When a transformer's core and windings are lowered into the tank, two pins in the tank floor must guide them to their place. Please design the pin; both are alike.

Take the floor's top face as datum. The floor is 20 mm thick, with a 60.3 mm hole for the pin, and must stay oil-tight there. A core foot 30 mm thick comes to rest on the floor. One pin enters a round 62 mm hole in its foot; the other enters a slot 62 mm wide. The lowest core steel above the pin is 100 mm over the floor.

Core and copper weigh 19 t and hang from a crane, so expect the foot to arrive more than 10 mm off centre. Their weight rests on the feet, not on the pin. The upper end stands in transformer oil, the lower end in outdoor air. Yearly need: 120.

The holes in floor and foot settle the diameter: 60 mm, which leaves 1 mm all round in the foot. The length and the tip are the real choices.

The parallel part rises 35 mm above the floor, 5 mm more than the foot's thickness, so the seated foot bears on full diameter through its whole depth. Above that a cone narrows to 30 mm over a further 30 mm. With a 30 mm tip under a 62 mm hole, the load may arrive (62 − 30) / 2 = 16 mm off centre and still find its way. The tip ends at 65 mm, 35 mm below the core steel.

Below, the pin stands 10 mm out of the floor. That gives a shoulder for a weld all round from underneath, which seals the hole and leaves the face under the foot flat.

It is turned from S355 bar, a weldable steel, and is 95 mm long overall.

CAD program (build123d, mm):

```python
"""Locating pin. Stands through the floor, is welded from below, and enters a foot of the core"""

from build123d import *

FLOOR_T = 20
FOOT = (160, 760, 30)
PIN_D = 60
PIN_H = 65


def outline(corners, plane=Plane.XY):
    """A sketch through corners (u, v) or (u, v, radius)."""
    points, arcs = [Vector(c[:2]) for c in corners], []
    for corner, before, p, after in zip(corners, points[-1:] + points, points, points[1:] + points):
        if r := sum(corner[2:]):
            a, b = (before - p).normalized(), (after - p).normalized()
            sine, cosine = (a - b).length / 2, (a + b).length / 2
            arcs.append((p + a * (r * cosine / sine), p + (a + b).normalized() * (r / sine - r), p + b * (r * cosine / sine)))
        else:
            arcs.append((p,))
    lines = [Edge.make_line(a[-1], b[0]) for a, b in zip(arcs, arcs[1:] + arcs) if (a[-1] - b[0]).length > 1e-6]
    with BuildSketch(plane) as sketch:
        make_face(lines + [Edge.make_three_point_arc(*arc) for arc in arcs if len(arc) == 3])
    return sketch.sketch


def turned(corners, mode=Mode.ADD):
    """Revolves corners (r, z) about z."""
    revolve(outline(corners, Plane.XZ), Axis.Z, mode=mode)


def lathed(corners):
    with BuildPart() as part:
        turned(corners)
    return part.part


r = PIN_D / 2

result = lathed([(0, -FLOOR_T - 10), (r, -FLOOR_T - 10), (r, FOOT[2] + 5), (r / 2, PIN_H), (0, PIN_H)])
```
